- Guides a small sprung bridge up and down, and keeps the spring from throwing it off during assembly.
- Datum: top of the plastic post that holds the pin. Its hole is 2.96 mm wide and 8.5 mm deep.
- The bridge's neck is 3.8 mm long, with a 3.2 mm bore whose upper edge is chamfered to 3.8 mm.
- At work the neck starts 0.8 mm above the datum. It must be able to rise 1.3 mm from there and no further.
- The spring pushes up with about 3 N at that upper stop.
- The pin goes in last, from above, and is never taken out.
- Yearly need: 200,000.

A stop and a guide in one piece is a headed pin. At 200,000 a year cold heading is the cheap way to it: no chips, and a smooth shank for the bridge to slide on. Low-carbon heading steel is strong enough for 3 N.

The shank is 3 mm, which gives 0.04 mm of press in the post and 0.2 mm of play in the bridge. The free length is the sum of what happens on it: 0.8 below the neck, 3.8 of neck and 1.3 of rise, or 5.9 mm. With 8.5 mm in the post that makes 14.4 mm under the head.

The head is 5.6 mm across, so it covers the chamfered bore by 0.9 mm all round. It is 0.9 mm thick, with a rounded top edge. A 0.3 mm chamfer on the tip starts it in the hole.

CAD program (OpenSCAD, mm):

```openscad
// Centre pin, head up; z = 0 is the underside of the head, 5.9 mm above the top of the post.

$fn = 96;

LEAD_IN = 0.3;
PIN_D = 3;
PIN_L = 14.4;
PIN_HEAD_D = 5.6;
PIN_HEAD_H = 0.9;
PIN_HEAD_ROUND = 0.4;

// Half section of the pin, from the tip up to the rounded head
module pin_profile() {
    polygon(concat(
        [
            [0, -PIN_L],
            [PIN_D / 2 - LEAD_IN, -PIN_L],
            [PIN_D / 2, -PIN_L + LEAD_IN],
            [PIN_D / 2, 0],
            [PIN_HEAD_D / 2, 0]
        ],
        [
            for (i = [0 : 24])
                let (a = 90 * i / 24)
                [
                    PIN_HEAD_D / 2 - PIN_HEAD_ROUND + PIN_HEAD_ROUND * cos(a),
                    PIN_HEAD_H - PIN_HEAD_ROUND + PIN_HEAD_ROUND * sin(a)
                ]
        ],
        [[0, PIN_HEAD_H]]
    ));
}

rotate_extrude() pin_profile();
```
